The front of a weatherproof camera pod: it holds the window, steadies the camera's nose and closes the tube. 120 a year; rain, dust and sun.

Datum: the cap's seat toward the tube, on the pod's axis; outward is positive.

- Tube: outline a 108 mm circle with flats 98 mm apart, corners 12 mm. Three M4 threads on a 92 mm circle, one at the top, each in a 10 mm round boss inside the tube. A thin gasket lies between.
- Camera nose: 68 mm diameter, ending at +3 mm.
- A rubber ring round the nose: 76 mm outside, 4 mm thick, from −6 to −2 mm.
- Window: glass, 78 × 3 mm, bonded in, its inner face at +9 mm.
- The cap must centre itself on the tube, and the glass must not stand proud.

Seats on both sides of one plate, and close together, call for milling from 6061-T6 in two set-ups. At this number a casting would need the same cuts.

The glass fixes the thickness: 9 mm plus 3 mm makes 12, with the window flush. Its recess is 78.6 mm, which leaves a 0.3 mm glue gap round the edge. The opening behind is 70 mm: it clears the nose by 1 mm and leaves a 4.3 mm ledge for the bond. The recess is 3.5 mm deep: were it only as deep as the glass is thick, 3 mm, a 0.5 mm bed of glue on the ledge would lift the glass 0.5 mm proud. The glass is set flush with the front, which puts its inner face at +9 mm.

A spigot 81.4 mm across and 6 mm deep fits between the three bosses, 0.3 mm clear of each, and so guides the cap to its place; the screws, with 0.25 mm round them in their 4.5 mm holes, then keep it within 0.25 mm of the middle. It is bored to 76 mm from behind for the rubber ring, which leaves a 2.7 mm wall.

The screw heads sink into 8 mm counterbores with 4 mm of metal under them; they miss the window's recess by 2.7 mm. The outline follows the tube, with a 1 mm chamfer in front.

The model, in CadQuery:

```python
"""Pod front cap."""

import math
import cadquery as cq

CLEAR = {3: 3.4, 4: 4.5, 5: 5.5, 6: 6.6, 8: 9, 10: 11}  # ISO 273 medium clearance holes


def polar(r, angles):
    return [(r * math.cos(math.radians(a)), r * math.sin(math.radians(a))) for a in angles]


POD_R = 54
POD_W = 98
FRONT_CAP_T = 12
SPIGOT_L = 6
SPIGOT_D = 81.4
WINDOW_T = 3
WINDOW_GLUE_T = 0.5  # the bed of glue between ledge and glass
WINDOW_SEAT = 78.6
APERTURE = 70
LENS_RING = (67, 76)
LENS_RING_T = 4
PORTS = polar(46, (90, 210, 330))
PORT_SEAT = 4


def pod_blank(thickness):
    """A pod's section: a circle with two flats."""
    flats = cq.Workplane("XY").rect(POD_W, 4 * POD_R).extrude(thickness)
    return (
        cq.Workplane("XY")
        .circle(POD_R)
        .extrude(thickness)
        .intersect(flats)
        .edges("|Z")
        .fillet(12)
    )


CAP_EDGE = 1


def pod_cap(thickness):
    spigot = (
        cq.Workplane("XY")
        .circle(SPIGOT_D / 2)
        .extrude(-SPIGOT_L)
        .faces("<Z")
        .edges()
        .chamfer(0.5)
    )
    return (
        pod_blank(thickness)
        .faces(">Z")
        .edges()
        .chamfer(CAP_EDGE)
        .union(spigot)
        .faces(">Z")
        .workplane(origin=(0, 0, 0))
        .pushPoints(PORTS)
        .cboreHole(CLEAR[4], 8, thickness - PORT_SEAT, depth=thickness)
    )


def make_pod_front_cap():
    return (
        pod_cap(FRONT_CAP_T)
        .faces(">Z")
        .workplane(origin=(0, 0, 0))
        .cboreHole(APERTURE, WINDOW_SEAT, WINDOW_T + WINDOW_GLUE_T)
        .faces("<Z")
        .workplane(origin=(0, 0, 0))
        .circle(LENS_RING[1] / 2)
        .cutBlind(-LENS_RING_T)
    )


result = make_pod_front_cap()
```
